In a robot's air wrist, this part holds the cylinder and the swivel: from the swivel axis, a 16 mm rack rod runs upright 29 mm behind, with a 12 mm high piston for a 50 mm bore that travels 35.3 mm from 52.5 mm above the axis, guided below by a 24 mm bush. The swivel is 29 mm wide and turns 90 degrees on two 12 x 28 x 8 bearings whose inner faces lie 17 mm either side of centre; M10 x 1 dampers meet the tool plate at 36 mm from the axis, in front at a height of 36 mm and below at 49 mm behind, and an M10 lock bolt comes from the right to the rod at axis height. A flange closes the top at 104 mm with a 3 mm spigot, air is at 6 bar, the load is 15 kg at 128 mm, and 300 are built a year.

Cylinder, bush seat and bearing seats must be true to each other, or the rack binds in its mesh. So they all sit in one block of 6061, milled from five sides; bore and bush seat are cut in the same set-up. Hard anodising gives the piston a surface to run on.

The block is 58 x 80 x 126 mm. The bore leaves a 4 mm wall, stressed at 0.6 x 25/4 = 3.8 MPa. It is 52.5 mm deep: 35.3 mm of travel, the piston's 12 mm, the spigot's 3 mm and about 1 mm free at each end, so the dampers stop the swing and not the piston.

A 30 mm slot, open in front and below, takes the swivel. Each bearing sits in a 12 mm deep seat against a 24 mm shoulder, with 4 mm left for a cap's lip.

The lower port is drilled from the right and meets a 3 mm passage from the cylinder's floor.

The model, in CadQuery:

```python
"""Wrist body."""

import math
import cadquery as cq

C_SWING = 90
PITCH = {3: 0.5, 4: 0.7, 5: 0.8, 6: 1, 8: 1.25, 10: 1.5, 12: 1.75, 16: 2}
CORE = {3: 2.5, 4: 3.3, 5: 4.2, 6: 5, 8: 6.8, 10: 8.5, 12: 10.2, 16: 14}
SEAT_GRIP = 0.015


def grid(firsts, seconds):
    return [(a, b) for a in firsts for b in seconds]


def both(size, middle=0):
    return (middle - size, middle + size)


Y_BEARING = (12, 28, 8)  # 6001
SMALL_DOWEL = (5, 16)
FINE_PITCH = 1
WRIST_W, WRIST_FRONT, WRIST_REAR, WRIST_LOW, WRIST_TOP, WRIST_SLOT = 58, -22, 58, -22, 104, 30
C_MODULE = 1.5
C_TEETH = 30
C_R = C_MODULE * C_TEETH / 2
C_STROKE = C_R * math.radians(C_SWING)
BORE_D, BORE_FLOOR, BORE_LEAD, ROD_D = 50, 51.5, 0.6, 16
BORE_Y = C_R - C_MODULE + ROD_D / 2
PISTON_H = 12
PISTON_PLAY = 1
PISTON_Z = BORE_FLOOR + PISTON_PLAY
MAGNET = (40, 30, 3)
SLOT_BACK, SLOT_TOP, SLOT_R, PORT_DEPTH, AIR_WAY = BORE_Y - ROD_D / 2, 27, 8.5, 6, 3
RECESS_D = 55
RECESS_H = 1.15
BUSH_D = 24
BUSH_COLLAR = (30, 3)
C_BEARING, C_BEARING_X, C_SHOULDER_D = Y_BEARING, 17, 24
WRIST_SCREWS, WRIST_DOWEL = grid(both(23.5), (-14, 52.5)), (0, -14)
LOWER_PORT = (BORE_Y, BORE_FLOOR - 6)
LOWER_WAY = (20, BORE_Y)
MAGNET_Z = PISTON_Z + PISTON_H - MAGNET[2]
SWITCHES = grid((-6,), [MAGNET_Z + MAGNET[2] / 2 + z for z in (0, round(C_STROKE))])
C_CAP_SCREWS = grid((0,), both(18))
DAMPER_D = 10
DAMPER_DEPTH = 31
FRONT_DAMPER = (0, 36)
LOWER_DAMPER = (0, 49)
LOCK_AT = (BORE_Y, 0)


def drill(body, face, points, d, depth):
    return body.copyWorkplane(face).pushPoints(points).hole(d, depth)


def tap(body, face, points, d, depth):
    """A blind thread, with the tap drill three pitches deeper."""
    body = drill(body, face, points, d, depth)
    return drill(body, face, points, CORE[d], depth + 3 * PITCH[d])


def pointed(body, face, points, d, depth):
    """A blind hole that ends in the drill's point."""
    bit = (
        cq.Workplane("XZ")
        .polyline([(0, 0), (d / 2, 0), (d / 2, -depth), (0, -depth - 0.3 * d)])
        .close()
        .revolve(360, (0, 0, 0), (0, 1, 0))
        .val()
    )
    return body.copyWorkplane(face).pushPoints(points).cutEach(lambda loc: bit.moved(loc), True)


def dowel_hole(body, face, points, dowel):
    """Blind, for half of that dowel."""
    return pointed(body, face, points, dowel[0], dowel[1] / 2 + 1)


C_SEAT_D = C_BEARING[1] - SEAT_GRIP

top = cq.Workplane("XY", origin=(0, 0, WRIST_TOP))
right = cq.Workplane("YZ", origin=(WRIST_W / 2, 0, 0))
left = cq.Workplane(cq.Plane((-WRIST_W / 2, 0, 0), (0, 1, 0), (-1, 0, 0)))
front_damper = cq.Workplane("XZ", origin=(FRONT_DAMPER[0], WRIST_FRONT, FRONT_DAMPER[1]))
lower_damper = cq.Workplane(cq.Plane((*LOWER_DAMPER, WRIST_LOW), (1, 0, 0), (0, 0, -1)))

slot = (
    cq.Workplane("XY", origin=(0, WRIST_FRONT, SLOT_TOP - WRIST_TOP))
    .box(WRIST_SLOT, SLOT_BACK - WRIST_FRONT, WRIST_TOP, centered=(True, False, False))
    .edges("|Y")
    .fillet(SLOT_R)
)
body = (
    cq.Workplane("XY", origin=(0, WRIST_FRONT, WRIST_LOW))
    .box(WRIST_W, WRIST_REAR - WRIST_FRONT, WRIST_TOP - WRIST_LOW, centered=(True, False, False))
    .edges("|X and <Y and <Z")
    .fillet(21)
    .cut(slot)
)

# cylinder bore, with the rod bush below and the cover's recess above
recess_floor = cq.Workplane("XY", origin=(0, 0, WRIST_TOP - RECESS_H))
body = (
    body.copyWorkplane(top)
    .pushPoints([(0, BORE_Y)])
    .hole(RECESS_D, RECESS_H)
    .copyWorkplane(recess_floor)
    .pushPoints([(0, BORE_Y)])
    .cskHole(BORE_D, BORE_D + 2 * BORE_LEAD, 60, WRIST_TOP - RECESS_H - BORE_FLOOR)
    .copyWorkplane(top)
    .pushPoints([(0, BORE_Y)])
    .hole(BUSH_COLLAR[0] + 0.5, WRIST_TOP - BORE_FLOOR + BUSH_COLLAR[1])
    .pushPoints([(0, BORE_Y)])
    .hole(BUSH_D, WRIST_TOP - WRIST_LOW)
)

# bearing seats and their cap screws
body = drill(body, right, [(0, 0)], C_SHOULDER_D, WRIST_W)
for flank in (left, right):
    body = (
        body.copyWorkplane(flank)
        .pushPoints([(0, 0)])
        .cskHole(C_SEAT_D, C_SEAT_D + 1, 90, WRIST_W / 2 - C_BEARING_X)
    )
    body = tap(body, flank, C_CAP_SCREWS, 3, 7)

body = tap(body, right, SWITCHES, 3, 7)
body = tap(body, top, WRIST_SCREWS, 5, 13)
body = dowel_hole(body, top, [WRIST_DOWEL], SMALL_DOWEL)

# lower air port
body = drill(body, right, [LOWER_PORT], 5, PORT_DEPTH)
body = pointed(body, right, [LOWER_PORT], CORE[5], WRIST_W / 2 - LOWER_WAY[0] + 2)
bore_floor = cq.Workplane("XY", origin=(0, 0, BORE_FLOOR))
body = drill(body, bore_floor, [LOWER_WAY], AIR_WAY, BORE_FLOOR - LOWER_PORT[1])

body = drill(body, right, [LOCK_AT], 10, WRIST_W / 2)
for face in (front_damper, lower_damper):
    body = drill(body, face, [(0, 0)], DAMPER_D, DAMPER_DEPTH)
    body = pointed(body, face, [(0, 0)], DAMPER_D - FINE_PITCH, DAMPER_DEPTH + 2 * FINE_PITCH)

result = body
```
